We need the status light's window for the front of a white indoor appliance. It must spread the light of small blue and red lamps into an even bar and sit flush with the housing.

Measure y up from the housing's base, x from its middle, and depth back from its front face. The housing wall is 2 mm thick. Its slot is 3.7 mm wide and runs from y = 1.25 to 21.55, so its lower end lies on the rounded bottom edge. Inside, that end runs on as a groove in the base, back to a depth of 8 mm, where the window goes in. Behind the wall, two pegs of 2 mm stand at x = ±4.8, y = 15.5. The lamps are on a board whose face is 15.9 mm deep, at x = 0 and between y = 10 and 21; leave at least 2 mm over the board for them.

There is no load beyond a fingertip. Make 100,000 a year.

Lamps nearly 16 mm behind the face would light the inside of the housing more than the slot. The strip therefore grows its own light guide: a bar 2.6 mm wide and 11 mm high at its end, reaching back to 2.4 mm from the board. A straight guide would meet the bar only from about y = 10 to 21, and the lowest 8.5 mm of the bar's 20 mm would get only what scatters down. So the guide's lower side slopes from y = 10 at its end to y = 3 at the bar, which leaves 1.6 mm of the bar below it. That slope is 35° off straight ahead, and light entering polycarbonate spreads to 39° at most, so the bar's lower end will still get the least: look at a lit sample before the mould is cut.

I mould it in diffusing polycarbonate, which spreads the light within the piece and needs no separate film.

The visible bar is 3.4 mm wide, so it drops into the slot with a little play. Its outer face follows the housing, including the rounded bottom edge.

A flange of 15 × 17 × 1.4 mm lies against the back of the wall. It keeps the strip from coming out forwards, hides the gate and has two 2.2 mm holes for the pegs, whose melted heads then hold it against a finger.

CAD program (CadQuery, mm):

```python
"""Light strip. X and Y are the brief's; Z runs forward from the middle of the housing's depth, so the front face is at 21.5."""

import math
import cadquery as cq

DRAFT, RIB_DRAFT = 1, 0.6  # the small radii at the roots of ribs and bosses are left off
WALL = 2
HEIGHT = 148
DEPTH = 43
FLAT = 33  # the flat of the front and of the base
BASE_R = 4
INNER = DEPTH / 2 - WALL
STRIP_W, STRIP_FROM, STRIP_TO, STRIP_R, STRIP_PLAY = 3.6, 1.3, 21.5, 0.6, 0.1
STRIP_FLANGE = (15, 17, 1.4)
STRIP_GUIDE = (2.6, 11, 8)  # width, height and level of its end over the lamps
STRIP_GUIDE_LOW = 3  # its lower side slopes down to here at the bar, to light the bar's lower part
STRIP_Y = 15.5  # middle of flange, stakes and the guide's end
STAKE_X = 4.8
STAKE_D = 2


def tan(degrees):
    return math.tan(math.radians(degrees))


def about(middle, width):
    return middle - width / 2, middle + width / 2


def rounded(width, height, r):
    return cq.Sketch().rect(width, height).vertices().fillet(r)


def skin():
    """The flat middle of the body's front half, with its drafted base and the round edge between them."""
    return (
        cq.Workplane("YZ")
        .polyline([(0, 0), (HEIGHT, 0), (HEIGHT, DEPTH / 2), (DEPTH / 2 * tan(DRAFT), DEPTH / 2)])
        .close()
        .extrude(FLAT / 2, both=True)
        .edges("|X").edges(">Z").edges("<Y")
        .fillet(BASE_R)
    )


wide, high, thick = STRIP_FLANGE
back = INNER - thick

bar = (
    cq.Workplane("XY", origin=(0, (STRIP_FROM + STRIP_TO) / 2, back))
    .placeSketch(rounded(STRIP_W - 2 * STRIP_PLAY, STRIP_TO - STRIP_FROM - 2 * STRIP_PLAY, STRIP_R - STRIP_PLAY))
    .extrude(DEPTH / 2 + 1 - back, taper=RIB_DRAFT)
    .intersect(skin())
)

flange = (
    cq.Workplane("XY", origin=(0, STRIP_Y, back))
    .placeSketch(rounded(wide, high, 2))
    .extrude(thick)
    .pushPoints([(-STAKE_X, 0), (STAKE_X, 0)])
    .circle((STAKE_D + 0.2) / 2)
    .cutThruAll()
)

# the guide spans its nominal size at its end and is wider toward the flange
low, top = about(STRIP_Y, STRIP_GUIDE[1])
length = back - STRIP_GUIDE[2]
grown = 2 * length * tan(RIB_DRAFT)
guide = (
    cq.Workplane(cq.Plane(origin=(0, (STRIP_GUIDE_LOW + top) / 2, back), xDir=(1, 0, 0), normal=(0, 0, -1)))
    .rect(STRIP_GUIDE[0] + grown, top - STRIP_GUIDE_LOW + grown)
    .extrude(length, taper=RIB_DRAFT)
)
slope = (  # what the slope takes off the guide's lower side
    cq.Workplane("YZ")
    .polyline([(0, STRIP_GUIDE[2]), (low, STRIP_GUIDE[2]), (STRIP_GUIDE_LOW, back), (0, back)])
    .close()
    .extrude(STRIP_GUIDE[0], both=True)
)

result = bar.union(flange).union(guide.cut(slope))
```
